A thumb lever on a micrometer turns this screw, which presses a loose brass ring onto the spindle and so holds the reading. Heights are from the spindle's axis: the ring's crest is at 4.24 mm, the steel frame is tapped M5 x 0.8 from 4.5 to 8 mm, and the lever's underside is at 8.4 mm. The lever has a 4.97 mm press socket, 1.8 mm deep, and is secured by an M2.5 screw whose tip reaches down to 6.9 mm. The lever is fitted 10° short of the point where the ring is touched; it swings 49.5° back from there and 10° on to clamp, with up to 20 N at a 12.8 mm reach. The yearly number is 30,000.

Ten degrees of an 0.8 mm pitch is 0.02 mm, so at the fitted angle the tip stands at 4.26 mm. From there to the top of the lever's socket at 10.2 mm makes the screw 5.94 mm long. Swung fully back, it leaves the ring 0.11 mm free.

The thumb's 256 N mm gives roughly 256 / (0.2 x 5), or 250 N, on the ring. A 0.6 mm chamfer at the tip leaves a 3.8 mm flat to press with.

The top 1.8 mm carries a knurl instead of thread, for the lever's socket. The M2.5 thread inside is 4.1 mm deep, against the 3.3 mm that the lever's screw uses, and the drill's point stops about 0.5 mm short of the tip.

Brass C360 turns easily and does not seize in the steel frame. Tip, knurl and thread are cut in one chucking.

The part in FreeCAD (millimetres):

```python
"""Lock screw. z = 0 is its tip, 4.26 mm above the spindle's axis as fitted; z runs up toward the lever."""

import FreeCAD as App
import Part
from FreeCAD import Vector

FACE_D = 6.5
PLAY = 0.03
SHANK_D = FACE_D - PLAY
SCREW_D = 2.5
LEVER_Z = 8.4
LOCK_TOUCH = 10
LOCK_D, LOCK_PITCH, LOCK_SOCKET, LOCK_THREAD = 5, 0.8, 1.8, 4.1  # M5
LOCK_RING_D = 8.6
LOCK_RING_BORE = 6.6
LOCK_RING_Z = (SHANK_D - LOCK_RING_BORE) / 2
LOCK_Z = LOCK_RING_Z + LOCK_RING_D / 2 + LOCK_PITCH * LOCK_TOUCH / 360
LOCK_L = LEVER_Z + LOCK_SOCKET - LOCK_Z


def drilled(d, depth, thread_d, thread):
    """A blind tapped hole, down from z = 0, ending in the drill's point."""
    tapped = Part.makeCylinder(thread_d / 2, thread, Vector(0, 0, -thread))
    drill = Part.makeCylinder(d / 2, depth, Vector(0, 0, -depth))
    point = Part.makeCone(0, d / 2, 0.3 * d, Vector(0, 0, -depth - 0.3 * d))
    return tapped.multiFuse([drill, point]).removeSplitter()


screw = Part.makeCylinder(LOCK_D / 2, LOCK_L)
screw = screw.makeChamfer(0.6, [e for e in screw.Edges if e.CenterOfMass.z < 0.001])
screw = screw.makeChamfer(0.2, [e for e in screw.Edges if e.CenterOfMass.z > LOCK_L - 0.001])
screw = screw.cut(
    drilled(2.05, LOCK_THREAD + 0.7, SCREW_D, LOCK_THREAD).translated(Vector(0, 0, LOCK_L))
)

result = screw
Part.show(result)
```
